The head of a rotary evaporator needs a housing, 1,000 a year, that joins a hollow motor to the tilt axle carrying the head. From the motor's centre, its stator is 69.94 mm across and 40 mm long; bearing shields seat 42 mm to each side, with 11 mm spigots of 66.96 mm (condenser end) and 69.94 mm (flask end) and three M3 screws each on a 39.5 mm radius; an M8 spring bolt enters level from behind, 25 mm toward the flask; and the hollow 25 mm axle, 25.06 mm where it is pressed in, lies crosswise 40 mm below the motor's axis, starts 24 mm behind it and takes the motor's leads away through its bore. An obstacle can push the flask up with 110 N, 250 mm from the axle, which is 27.5 N m; a fixed saddle stands 50 mm behind the motor's axis at the axle and a column 53 mm behind it, and the surface is wiped with ethanol.

Barrel and hub meet at right angles, which suits a casting. At 1,000 a year a sand pattern is enough, and A356 keeps the lifted head light. The outside is powder coated.

The barrel is 90 mm across at its ends. That leaves 4 mm of metal outside the M3 threads; inside them there are at least 3 mm.

A 67 mm bore runs right through, widened to 70 mm from the flask's end. The step between them stops the stator 20 mm from the centre. Both diameters can be bored from one end in one setting, so the two shields line up and the rotor runs true.

The hub is 60 mm across, holds the axle over 25.5 mm and ends 0.5 mm short of the saddle. It narrows by 3 mm toward its end so that the pattern draws. A 10 mm groove beside the stator leads the wires to a 22 mm well in the hub, and from there into the axle.

The axle's seat is 0.06 mm larger than its 25 mm bore. At a friction of 0.1, a pressure of 11 MPa on the bore holds the 27.5 N m. The press fit would give about 70 MPa in elastic metal, so it still holds if the casting yields a little at the bore.

The part in OpenSCAD (millimetres):

```openscad
// Head housing. The origin is the motor's centre; z points to the flask, x down and y to the rear.

$fn = 96;

HUB_DROP = 40;
HUB_R = 30;
HUB_END = 49.5;
AXLE_D = 25;
AXLE_START = 24;
HUB_WELL_D = 22;
BARREL_HALF = 42;
BARREL_R = 48.5;
BARREL_END_R = 45;
BARREL_BORE = 70;
SHIELD_SCREW_R = 39.5;
SHIELD_SCREW_ANGLES = [60, 180, 300];
STATOR_HALF = 20;
STATOR_STEP = 67;
GROOVE_R = 36.5;
GROOVE_W = 10;
GROOVE_END = 4;
LOCK_Z = 25;
LOCK_FACE = 46;
eps = 0.01;

// Places children on the hub's axis, with z along the axle.
module axle() {
    translate([HUB_DROP, 0, 0]) rotate([-90, 0, 0]) children();
}

// A place at radius r whose z axis points outward.
module radial(angle, r, z) {
    rotate([0, 0, angle]) translate([r, 0, z]) rotate([0, 90, 0]) children();
}

// Profile points on a sphere about z, between two angles from +z.
function arc(r, z, start, end, steps = 24) =
    [for (i = [0 : steps])
        let (t = start + (end - start) * i / steps)
        [r * sin(t), z + r * cos(t)]];

// The barrel's side bulges from BARREL_END_R at its ends to BARREL_R at z = 0.
module barrel() {
    bulge = BARREL_R - BARREL_END_R;
    bulge_r = (BARREL_HALF * BARREL_HALF + bulge * bulge) / (2 * bulge);
    steps = 24;
    side = [for (i = [0 : steps])
        let (z = BARREL_HALF * (2 * i / steps - 1))
        [BARREL_R - bulge_r + sqrt(bulge_r * bulge_r - z * z), z]];
    rotate_extrude()
        polygon(concat([[0, -BARREL_HALF]], side, [[0, BARREL_HALF]]));
}

module hub() {
    rotate_extrude()
        polygon(concat(arc(HUB_R, 0, 180, 90), [[HUB_R - 1.5, HUB_END], [0, HUB_END]]));
}

module housing_casting() {
    barrel();
    axle() hub();
}

module stator_bore() {
    translate([0, 0, -BARREL_HALF - eps])
        cylinder(d = STATOR_STEP, h = 2 * (BARREL_HALF + eps));
    translate([0, 0, -STATOR_HALF])
        cylinder(d = BARREL_BORE, h = STATOR_HALF + BARREL_HALF + eps);
}

// takes the motor's leads past the stator to the hub
module groove() {
    translate([0, 0, GROOVE_END])
        linear_extrude(BARREL_HALF)
            hull()
                for (x = [0, GROOVE_R])
                    translate([x, 0]) circle(d = GROOVE_W);
}

module axle_bore() {
    translate([0, 0, -8])
        cylinder(d = HUB_WELL_D, h = AXLE_START + 8 + eps);
    translate([0, 0, AXLE_START])
        cylinder(d = AXLE_D, h = HUB_END - AXLE_START + eps);
}

module spindle_lock() {
    translate([0, 0, -14]) cylinder(r = 4, h = 14 + eps);
    cylinder(r = 7, h = 4);
}

module shield_screws() {
    for (flip = [0, 180], a = SHIELD_SCREW_ANGLES)
        rotate([0, 0, a])
            translate([SHIELD_SCREW_R, 0, 0])
                rotate([flip, 0, 0])
                    translate([0, 0, BARREL_HALF - 10])
                        cylinder(r = 1.5, h = 10 + eps);
}

module housing() {
    difference() {
        housing_casting();
        stator_bore();
        groove();
        axle() axle_bore();
        radial(90, LOCK_FACE, LOCK_Z) spindle_lock();
        shield_screws();
    }
}

housing();
```
